The rear skirt of a robot is pulled against the 8 mm high edge of a flat steel bar by two level M4 screws, 82 mm apart, but its 3 mm plastic skin slopes by nearly 30° there and gives the screw heads no square seat. A filler is needed between the two. With the bar's face and the screws' height as datum, the skin's inner face lies about 5 mm away at 8 mm below the screws and about 16 mm away at 14 mm above, and is crowned to R 2,000 across. Holes in the skin, 16 × 10 mm, let the heads and a driver through. A push of 70 N on the skirt passes through here. Quantity: 350 a year.

One side of this filler is a flat face against the bar, and the other copies a skin that curves in two directions. Milling that surface would take longer than the part is worth, and 350 a year doesn't pay for a mould. Printed in nylon powder, the curve costs nothing extra.

The block is 110 mm wide and 22 mm high, so it reaches 14 mm past each screw and offers a broad area to bond to the skin. I leave 0.1 mm for the adhesive.

Each screw passes a 5 mm hole in a 2.5 mm floor that lies flat on the bar. Behind it, a 9.5 mm pocket opens toward the skin for the 7.6 mm head. The screw thus clamps only 2.5 mm of nylon square against steel, and never presses on the sloping skin.

CAD program (CadQuery, mm):

```python
"""Tail block. Bonded inside the rear skirt's tucked-in edge, it gives the two screws a square seat.

Drawn where it sits in the robot: the bar's face is x = 269, the screws' height is z = 26, and x runs toward the skin.
"""

import math
import cadquery as cq

WALL = 3  # thermoformed covers
BOND = 0.1  # adhesive line
NOSE = 288  # from the origin to the rear end, where the inset in SKIRT_LINE is 0
CROWN = 2000  # radius of the end in plan
CORNER = 100
TAPER = 3  # the flanks close in from the rear seam, degrees
RUN_OUT = 120  # the forming tool runs on to here
HALF = 255  # half the width at the rear seam
SEAM_X = 171
SKIRT_LINE = [(24, 2), (12, 16), (0, 38), (-6, 68), (-6, 105), (-2.5, 170), (2, 224), (3.5, 240)]  # inset, z
TAIL_SCREWS = [(-41, 26), (41, 26)]
TAIL_BAR = ((249, 269), (-50, 87), 8)
TAIL_BLOCK = (110, (18, 40), 2.5)


def flank_y(x, half):
    return half - (x - SEAM_X) * math.tan(math.radians(TAPER))


def end_plan(z, nose, half, corner):
    """Plan of the rear of the body: a crowned end, two round corners and tapering flanks."""
    x = nose
    for _ in range(4):
        y = flank_y(x, half)
        x = nose - CROWN + math.sqrt(CROWN**2 - y**2)
    far, wide = RUN_OUT, flank_y(RUN_OUT, half)
    outline = (
        cq.Workplane("XY", origin=(0, 0, z))
        .moveTo(x, -y)
        .threePointArc((nose, 0), (x, y))
        .lineTo(far, wide)
        .lineTo(far, -wide)
        .close()
    )
    return outline.val().fillet2D(corner, outline.vertices(">X").vals())


def stations(line, wall, count):
    """Points along a smooth line, moved inward by wall."""
    curve = cq.Edge.makeSpline([cq.Vector(*p) for p in line])
    spots = [(curve.positionAt(k / (count - 1)), curve.tangentAt(k / (count - 1))) for k in range(count)]
    return [(p.x + wall * t.y, p.y - wall * t.x) for p, t in spots]


def skirt_body(wall=0):
    sections = [
        end_plan(z, NOSE - inset, HALF - inset, CORNER - (inset + wall) / 2)
        for inset, z in stations(SKIRT_LINE, wall, 9)
    ]
    return cq.Workplane(obj=cq.Solid.makeLoft(sections))


def drill(x, points, d, depth):
    """Cutters for holes that run from x toward the skin."""
    return cq.Workplane("YZ", origin=(x, 0, 0)).pushPoints(points).circle(d / 2).extrude(depth)


(wide, z, seat), face = TAIL_BLOCK, TAIL_BAR[0][1]
boss = (
    cq.Workplane("XY", origin=(face, 0, z[0]))
    .box(400 - face, wide, z[1] - z[0], centered=(False, True, False))
    .intersect(skirt_body(WALL + BOND))
    .cut(drill(face, TAIL_SCREWS, 5, seat))
    .cut(drill(face + seat, TAIL_SCREWS, 9.5, 20))
)

result = boss
```
